This part joins a stage's lower carriage to the plate that carries its upper module, around a 74 mm wide dust strip that runs through it lengthwise. From the carriage's centre (u along, v across) and the module's top surface: below, at +1 mm, it sits on posts with M5 at u −20.6, v ±23.5 and u 20.6, v ±18, and 4 mm dowels at u 20.6, v ±26.3. The strip crosses at +10. The plate lies at +17, with M6 at ±41, ±47.5 and 6 mm dowels at u 26, v ±47.5. Two 3 mm roller pins lie across at u ±63.5, +5.6, under a lid with M3 at ±56, ±47. Two more, 75 mm long, carry the rollers that lift the strip, at u ±31.5, +5; they lie in open lugs on the posts, 52.2 mm apart along u, and this part has to keep them in endwise. A 5 and a 4 mm cable, plugs already on, leave one side at u 12.2 and 4.4, +5, each in a slit silicone sleeve 6.4 mm across. A flag there takes two M4 at u −35 and −5, +7.5. A crash puts up to 2 kN through it, along or across the travel. 300 a year.

The strip splits the part in two: the load has to pass beside it, and the halves can only meet underneath. So there are two side bars, 96 × 19 × 16 mm and 76 apart, joined by a web whose top stays 0.5 mm under the strip. The web is 52 mm wide, to go between the lugs of the lifting pins, and the bars stop those pins at their ends. It is milled in one piece from 6061-T6, so the dowel holes on both faces stay true to each other.

The M6 threads go through the full 16 mm of the bars. Even if one 4 mm dowel took a whole crash, it would see 2,000 / 12.6 = 160 MPa in shear, so the table keeps its place if the screws slip.

Four ears at the corners have slots open at the top, into which the roller pins drop; the lid shuts them in. The cables run in a duct under the web, which leaves 1.9 mm above it. Their 6.2 mm holes are slit from below, so they go in sideways with their plugs on. The sleeves, wider than the 5 mm slits, then lock them there.

CAD program (CadQuery, mm):

```python
"""X table. The origin is at the carriage's centre, on the module's underside: the top surface that the brief measures from is at z = 62."""

import math
import cadquery as cq

PITCH = {3: 0.5, 4: 0.7, 5: 0.8, 6: 1.0}
CLEARANCE = {3: 3.4, 4: 4.5, 5: 5.5, 6: 6.6}
COUNTERBORE = {3: 6.5, 4: 7.5, 5: 9, 6: 11}
RUN_OUT = 3  # pitches drilled under a blind thread
LEAD_IN = 0.3
TABLE_DOWEL = 4
TABLE_DOWEL_INSET = 3.7
MOTOR_CABLE = 5
CABLE_HOLE = 6.2
DUCT_START = -9
STRIP_THICK = 0.1
PIN_D = 3
PIN_SLOT = 3.2
ROLLER_RIDE = 0.5
RIDE = 1
LID_CORNER = 3.5
INSIDE_R = 3.2
SIDE_SCREW_Z, SIDE_SCREW_PITCH, SIDE_THREAD = 7.5, 30, 6.5

height, top = 62, 79
lid, bar, lid_screw = (72, 57), (48, 38), (56, 47)
neck, table_screw, rib_screw_v = 30, (20.6, 23.5, 5), 18
web, window, cable_holes, cable_z = 26, 15, (12.2, 4.4), 67
roller_d, press_u, flag_u = 10, 63.5, -20

under = height + RIDE
web_top = height + roller_d - 0.5
ear = (press_u + 4, lid[1] - 5)
lift_z = height + roller_d / 2
press_z = lift_z + STRIP_THICK + ROLLER_RIDE
ear_top = press_z + PIN_D / 2
duct_top = cable_z + MOTOR_CABLE / 2 + 0.1
table_seat = web_top - table_screw[2] - 0.2

ADAPTER_BOLT = (41, 47.5)
ADAPTER_DOWEL = 26
DOWEL_D = 6
DOWEL_DEPTH = 7


def four(u, v):
    return [(-u, -v), (u, -v), (u, v), (-u, v)]


def across(u, pitch):
    return [(u, -pitch / 2), (u, pitch / 2)]


def all_quarters(quarter):
    half = [(u, -v) for u, v in reversed(quarter)] + quarter
    return half + [(-u, v) for u, v in reversed(half)]


def corners(u, v):
    """Picks the upright edges at (u, v) in all four quarters."""
    return lambda e: math.dist((abs(e.Center().x), abs(e.Center().y)), (u, v)) < 1e-3


def level(z):
    return cq.Workplane("XY", origin=(0, 0, z))


# Web, bars and ears
table = (
    level(under)
    .polyline(all_quarters([(web, bar[1]), (ear[0], bar[1]), ear, (bar[0], ear[1]), (bar[0], lid[1])]))
    .close()
    .extrude(ear_top - under)
    .edges("|Z").filter(corners(web, bar[1])).fillet(INSIDE_R)
    .edges("|Z").filter(corners(bar[0], ear[1])).fillet(INSIDE_R)
    .edges("|Z").filter(corners(ear[0], bar[1])).fillet(1)
    .edges("|Z").filter(corners(*ear)).fillet(2)
)
core = (
    level(ear_top)
    .polyline(all_quarters([(web, bar[1]), bar, (bar[0], lid[1])]))
    .close()
    .extrude(web_top - ear_top)
    .edges("|Z").filter(corners(web, bar[1])).fillet(INSIDE_R)
    .edges("|Z").filter(corners(*bar)).fillet(LID_CORNER)
)
table_bar = (
    level(web_top)
    .center(0, (bar[1] + lid[1]) / 2)
    .rect(2 * bar[0], lid[1] - bar[1])
    .extrude(top - web_top)
    .edges("|Z and <Y").fillet(LID_CORNER)
)
table = table.union(core).union(table_bar).union(table_bar.mirror("XZ"))

# Pin slots, cable duct and cable slits
pin_slots = level(ear_top).pushPoints([(-press_u, 0), (press_u, 0)]).rect(PIN_SLOT, 2 * ear[1]).extrude(-PIN_SLOT)
duct_end = bar[1] + 2
duct = (
    level(under)
    .center(0, (DUCT_START + duct_end) / 2)
    .rect(2 * window, duct_end - DUCT_START)
    .extrude(duct_top - under)
    .edges("|Z").fillet(INSIDE_R)
)
cable_slits = (
    level(under)
    .pushPoints([(u, (neck + lid[1]) / 2) for u in cable_holes])
    .rect(MOTOR_CABLE, lid[1] - neck)
    .extrude(cable_z - under)
)
table = table.cut(pin_slots).cut(duct).cut(cable_slits)

# Cable holes, and the two screws of a flag or bracket in a side bar
side_z = height + SIDE_SCREW_Z
side_holes = [(side_z, flag_u - SIDE_SCREW_PITCH / 2), (side_z, flag_u + SIDE_SCREW_PITCH / 2)]
table = (
    table.copyWorkplane(cq.Workplane("ZX", origin=(0, lid[1], 0)))
    .pushPoints([(cable_z, u) for u in cable_holes])
    .hole(CABLE_HOLE, lid[1] - bar[1])
    .pushPoints(side_holes)
    .hole(4, SIDE_THREAD)
    .pushPoints(side_holes)
    .hole(4 - PITCH[4], SIDE_THREAD + RUN_OUT * PITCH[4])
)

# Table screws and dowels
u, v, size = table_screw
table = (
    table.copyWorkplane(level(web_top))
    .pushPoints(across(-u, 2 * v) + across(u, 2 * rib_screw_v))
    .cboreHole(CLEARANCE[size], COUNTERBORE[size], web_top - table_seat)
)
table = (
    table.copyWorkplane(cq.Workplane(cq.Plane((0, 0, under), (1, 0, 0), (0, 0, -1))))
    .pushPoints(across(u, 2 * (neck - TABLE_DOWEL_INSET)))
    .cskHole(TABLE_DOWEL, TABLE_DOWEL + 2 * LEAD_IN, 90)
)

# Lid screws
table = table.copyWorkplane(level(ear_top)).pushPoints(four(*lid_screw)).hole(3)

# Adapter bolts and dowels
DOWEL_SPOTS = across(ADAPTER_DOWEL, 2 * ADAPTER_BOLT[1])
table = (
    table.copyWorkplane(level(top))
    .pushPoints(four(*ADAPTER_BOLT))
    .hole(6)
    .pushPoints(DOWEL_SPOTS)
    .cskHole(DOWEL_D, DOWEL_D + 2 * LEAD_IN, 90, DOWEL_DEPTH)
    .pushPoints(DOWEL_SPOTS)
    .hole(DOWEL_D - 0.2, DOWEL_DEPTH + 0.6)
)

result = table
```
